The gripping head of a crate palletizer hangs on a rectangular frame. This part is one long side of that frame, 50 a year, for a wet bottling hall.

Positions are measured from the middle of its length:
- Two girders stand on its top face at ±275 and carry it.
- The frame's short sides, 50 mm square, butt against its inner face at ±765 and must end flush with it.
- Four guide blocks hang under it at ±280 and ±560. Each has two M8 threads, 30 either side of its centre, in line with the part's centreline.
- From the girders' seat to the guide blocks' seat is 50 mm.
- Loads: 250 N down at each guide block and 250 N at each end. An air cylinder also pushes 1,178 N sideways at the middle, through a 90 mm wide angle that is welded to the underside there.

The seats fix the height at 50, and the short sides fix the length at 2 x 765 + 50 = 1,580. A square tube, 50 x 50 x 3, sawn and drilled, is enough at this volume. Stainless 304 needs no paint in a wet hall.

The largest vertical moment is at a girder: 250 x 285 + 250 x 490 = 194 N m. The section is weakest there, because guide-block holes lie close by. With about 6.0 cm³ left, the stress is 32 MPa. The cylinder's push, over the 550 between girders, adds at most 162 N m at the middle, where there are no holes. The vertical moment is still 194 N m there, so the full 7.8 cm³ sees (194 + 162) / 7.8 = 46 MPa. That is the highest stress away from the holes, and under a quarter of the 200 MPa or so at which 304 yields. Right at the edge of a hole beside a girder, the full tube's 194 / 7.8 = 25 MPa rises about threefold, to 75 MPa, which is still well under yield.

Eight M8 screws pass right through from above, and would crush a 3 mm wall. So each 9 mm hole is opened to 14.25 in the top wall only. A 14 mm spacer drops in there and bears on the lower wall, and the screw clamps that wall against the guide block.

The part in CadQuery (millimetres):

```python
"""Long frame tube. Z runs along it from one end, so the middle of its length lies at Z = 790; Y points up."""

import cadquery as cq

CLEAR = {5: 5.5, 6: 6.6, 8: 9, 10: 11, 12: 13.5, 14: 15.5, 16: 17.5, 20: 22, 24: 26}  # ISO 273 medium


def tube(w, h, wall):
    return {"type": "box", "w": w, "h": h, "wall": wall, "r": 2 * wall}


def pipe(d, wall):
    return {"type": "tube", "d": d, "wall": wall}


SPACERS = {8: pipe(14, 2.5), 10: pipe(20, 4), 16: pipe(30, 6)}  # by bolt; welded in, they keep it from crushing a tube
FRAME = tube(50, 50, 3)
FRAME_X = 790
LONG_GRIP = {"guides": (-560, -280, 280, 560)}
GUIDE_BOLTS = (-30, 30)


def stock(section, length):
    """A length of box tube, standing on XY."""
    w, h, wall, r = (section[k] for k in ("w", "h", "wall", "r"))
    outside = cq.Workplane("XY").rect(w, h).extrude(length).edges("|Z").fillet(r)
    inside = cq.Workplane("XY").rect(w - 2 * wall, h - 2 * wall).extrude(length).edges("|Z").fillet(r - wall)
    return outside.cut(inside)


def spaced_holes(body, bolt, points, plane, section):
    """Bolt holes through a tube, opened in the near wall for a spacer that bears on the far one."""
    return (
        body.copyWorkplane(plane)
        .pushPoints(points)
        .cboreHole(CLEAR[bolt], SPACERS[bolt]["d"] + 0.25, section["wall"])
    )


length = 2 * FRAME_X
guides = LONG_GRIP["guides"]

frame = stock(FRAME, length)
top = cq.Workplane("ZX", origin=(0, FRAME["h"] / 2, 0))  # local x runs along the tube
frame = spaced_holes(frame, 8, [(length / 2 + t + bolt, 0) for t in guides for bolt in GUIDE_BOLTS], top, FRAME)

result = frame
```
